Three stock lenses image a wafer's edge on a line sensor. The barrel holds and focuses them. Heights are from the stop's lower face, the wafer above.

- Rear lens: 12 across, flat side up at 0, convex side down, radius 15.5, 2.7 thick.
- Stop: 11.8 x 0.5, hole 3.
- Middle lens: 12 across, biconcave, rim from 0.47 to 3.92.
- Spacer: 20 x 2.
- Front lens: 20 across, flat side down at 5.92, rim 1.55 thick.
- A retainer M24 x 0.75, 6 long, is screwed home at 8.63 and presses the stack softly.
- The image is 28.7 long, 39 below.
- Bracket: thread M32 x 1 from -15.4 to -1.4, with a lock ring 5 high on top. Focus is set by hand, 2 mm each way.
- 15 to 35 °C, no stray light.
- 400 a year.

All the seats have to be coaxial, so the barrel is turned from 6061-T6 and anodised black against reflections.

The rear lens rests with its curved face on the edge of a 10 mm bore, and so centres itself. The other two have short lands with 0.05 of play a side, at 12.1 and 20.1. Above each land the bore widens to a well 0.5 wide round the lens's rim. Elastic cement in these wells holds the glass and takes up the barrel's growth.

Towards the sensor the bore flares from 10 to 18. A ray to the image's end is about 5 mm off the axis at the barrel's lower end, so the flare clears it easily.

Outside, 20 mm of M32 x 1 thread give 1 mm of focus a turn, with 12 mm engaged in the bracket. A knurled grip of 35 stays above the lock ring for the fingers. A relief under the M24 thread lets the retainer reach its shoulder.

The part in CadQuery (millimetres):

```python
"""Lens barrel. z = 0 is its lower end, 13.37 below the stop's lower face. Its grip is knurled. The rear lens centres itself on its curved face; each of the others has a land that centres it, under its cement well."""

import cadquery as cq

FINE_PITCH = 0.75
LEAD_IN = 0.5
WHEEL_RELIEF = (1, 0.4)
FRONT_LENS = (20, 12.9, 6.3)  # plano-convex, f 25: diameter, radius of curvature, thickness in the middle
MIDDLE_LENS = (12, 21, 1.7)  # biconcave, f -20; its hollows run out to the rim
REAR_LENS = (12, 15.5, 2.7)  # plano-convex, f 30
LENS_CLEAR = 10
LENS_PLAY = 0.1
BARREL_H = 34
BARREL_THREAD = 32
BARREL_PITCH = 1
BARREL_THREAD_L = 20
BARREL_GRIP_D = 35
LENS_SEAT, CELL_STEP, RETAINER_SEAT, FLARE_D, FLARE_H = 11.5, 16.5, 22, 18, 10
CEMENT_GAP, MIDDLE_WELL_Z, FRONT_WELL_Z = 0.5, 15, 20  # wells round the rims of two lenses; the cement in them takes up the barrel's growth
RETAINER_THREAD = 24
RETAINER_RELIEF_D = 24.4
RETAINER_THREAD_L = BARREL_H - RETAINER_SEAT - 2 * FINE_PITCH


def half_section(*points):
    """A turned outline from (diameter, z) pairs."""
    return cq.Workplane("XZ").polyline([(d / 2, z) for d, z in points]).close()


def onto_wall(d, z, across, along):
    """The points of a lead-in chamfer, from a face at z onto a wall of diameter d. across and along are the signs of the way that the outline runs."""
    return (d - 2 * across * LEAD_IN, z), (d, z + along * LEAD_IN)


def onto_face(d, z, across, along):
    """The same, from the wall onto the face."""
    return (d, z - along * LEAD_IN), (d + 2 * across * LEAD_IN, z)


def relief(d, shoulder, pitch=None):
    """The points of a groove under a shoulder, in which the grinding wheel, or the tool for a thread of this pitch, runs out."""
    wide, drop = (2 * pitch, 1.6 * pitch) if pitch else WHEEL_RELIEF
    return (d, shoulder - wide), (d - drop, shoulder - wide), (d - drop, shoulder)


front_cell, rear_cell = FRONT_LENS[0] + LENS_PLAY, REAR_LENS[0] + LENS_PLAY
front_well, middle_well = FRONT_LENS[0] + 2 * CEMENT_GAP, MIDDLE_LENS[0] + 2 * CEMENT_GAP
grip_z, thread_end = BARREL_THREAD_L + 2 * BARREL_PITCH, BARREL_H - RETAINER_THREAD_L
barrel = half_section(
    (FLARE_D, 0), *onto_wall(BARREL_THREAD, 0, 1, 1), *relief(BARREL_THREAD, grip_z, BARREL_PITCH),  # M32 x 1
    *onto_wall(BARREL_GRIP_D, grip_z, 1, 1), *onto_face(BARREL_GRIP_D, BARREL_H, -1, 1),
    *onto_wall(RETAINER_THREAD, BARREL_H, -1, -1), (RETAINER_THREAD, thread_end),  # M24 x 0.75
    (RETAINER_RELIEF_D, thread_end), (RETAINER_RELIEF_D, RETAINER_SEAT),
    (front_well, RETAINER_SEAT), (front_well, FRONT_WELL_Z), (front_cell, FRONT_WELL_Z), (front_cell, CELL_STEP),
    (middle_well, CELL_STEP), (middle_well, MIDDLE_WELL_Z), (rear_cell, MIDDLE_WELL_Z), (rear_cell, LENS_SEAT),
    (LENS_CLEAR, LENS_SEAT), (LENS_CLEAR, FLARE_H),
).revolve(360, (0, 0, 0), (0, 1, 0))

result = barrel
```
